The lid of an electroblotting unit carries a flat steel electrode under an acrylic ceiling. This part surrounds the electrode, covers its edges and connection, and gives the lid a wipeable underside. Datum: electrode's centre, y rearward.

- Electrode: 160 x 200 mm, corners R1, 2 mm thick on 1 mm of foam. Its face must lie flush. It grows less than acrylic between 20 and 50 °C, and buffer must not get behind it.
- Connecting strip: 3 x 0.5 mm, on the electrode's back, running rearward at x = 0 to the middle bush.
- Room at the ceiling: 182.4 x 236.4 mm, centred at y = 4.5, with a 2.5 mm radius where ceiling meets walls.
- Bushes: 12 mm, at y = 112.5, x = 0 and ±30, each with a flat 5.3 mm behind its axis. They must not turn when tightened, but need 0.2 mm of play.
- Guide posts at x = ±75, y = 112.5 have 11 mm tips and 14 mm feet. They must centre the lid within 2.6 mm.
- 300 a year; buffer pH 3 to 10.

The electrode and its foam are 3 mm thick together, so a frame of 3 mm acrylic sheet cemented to the ceiling ends flush with the steel. It is flat, with openings of several shapes, which suits milling.

The opening is 161 x 201 mm and leaves a 0.5 mm joint to fill with silicone. Over half the length, steel and acrylic grow apart by 100 mm x 54 x 10⁻⁶ x 30 K = 0.16 mm, which the joint can follow.

The outside is 180.4 x 234.4 mm, about 1 mm clear of the walls. A 2 mm chamfer on the upper edge clears the radius at the ceiling; a square edge would ride on it and hold the frame off.

A groove 5 mm wide and 1.2 mm deep in the upper face takes the connecting strip and leaves 1.8 mm of acrylic below it. Each bush hole has a flat that stops the bush turning. Drawn with 0.2 mm of play, it would leave the bush only 0.15 mm rearward, because the corners of the bush's flat meet the hole's 1.7 mm radii. So the holes are drawn with 0.25 mm, which gives the bush its 0.2 mm. The post holes are 15.5 mm, so an 11 mm tip centres the lid within about 2.2 mm; their 17 mm mouths help the posts in. Behind these holes the frame is too weak alone: it is 121.7 - 120.25 = 1.45 mm wide, only 0.7 mm at the mouth, and the chamfer breaks into the hole in the top 0.55 mm. A post that strikes there could crack it, so the 1 mm gap behind each hole is filled with gap-filling acrylic cement, flush with the underside, which lets the lid's wall back the edge. Until the cement has set, a polyethylene plug in the hole stops it from running in where the chamfer breaks through.

CAD program (CadQuery, mm):

```python
"""Lid liner. A frame flush with the cathode, which covers its edges and its tab."""

import cadquery as cq

PLATE_W = 160
PLATE_L = 200
CATHODE_T = 2
TAPE_T = 1
RECESS_W, RECESS_L, RECESS_R = PLATE_W + 1, PLATE_L + 1, 1.7  # round corners
WALL = 2.5
LID_W = 190
LID_L = 244
LID_R = 9
LID_Y = 4.5  # the lid's middle lies behind the electrode's
ROW_Y, POST_XS, PIN_XS = 112.5, (-75, 75), (-30, 0, 30)
POST_HOLE_D = 15.5
POST_MOUTH_D = 17
LINER_T = CATHODE_T + TAPE_T
LINER_INSET, LINER_CHAMFER = 4.8, 2  # behind the post holes, cement fills the gap to the lid's wall
BUSH_D = 12
BUSH_FLAT, BUSH_PLAY = 5.3, 0.25  # keyed in the liner, the bush can still shift 0.2 until it is tightened
TAB_ROOM_W = 5
TAB_ROOM_H = 1.2


def keyed_hole():
    beyond_flat = (
        cq.Workplane("XY")
        .box(2 * BUSH_D, BUSH_D, LINER_T, centered=(True, False, False))
        .translate((0, BUSH_FLAT + BUSH_PLAY, 0))
    )
    return (
        cq.Workplane("XY")
        .circle(BUSH_D / 2 + BUSH_PLAY)
        .extrude(LINER_T)
        .cut(beyond_flat)
        .edges("|Z and >Y")
        .fillet(RECESS_R)
    )


liner = (
    cq.Workplane("XY", origin=(0, LID_Y, 0))
    .rect(LID_W - 2 * LINER_INSET, LID_L - 2 * LINER_INSET)
    .extrude(LINER_T)
    .edges("|Z")
    .fillet(LID_R - WALL)
    .faces(">Z")
    .chamfer(LINER_CHAMFER)
)

recess = cq.Workplane("XY").rect(RECESS_W, RECESS_L).extrude(LINER_T).edges("|Z").fillet(RECESS_R)
liner = liner.cut(recess)
for x in PIN_XS:
    liner = liner.cut(keyed_hole().translate((x, ROW_Y, 0)))

underside = cq.Plane(origin=(0, ROW_Y, 0), xDir=(1, 0, 0), normal=(0, 0, -1))
liner = (
    liner.copyWorkplane(cq.Workplane(underside))
    .pushPoints([(x, 0) for x in POST_XS])
    .cskHole(POST_HOLE_D, POST_MOUTH_D, 90)
)

tab_room = (
    cq.Workplane("XY")
    .box(TAB_ROOM_W, ROW_Y, TAB_ROOM_H, centered=(True, False, False))
    .translate((0, 0, LINER_T - TAB_ROOM_H))
)
liner = liner.cut(tab_room)

result = liner
```
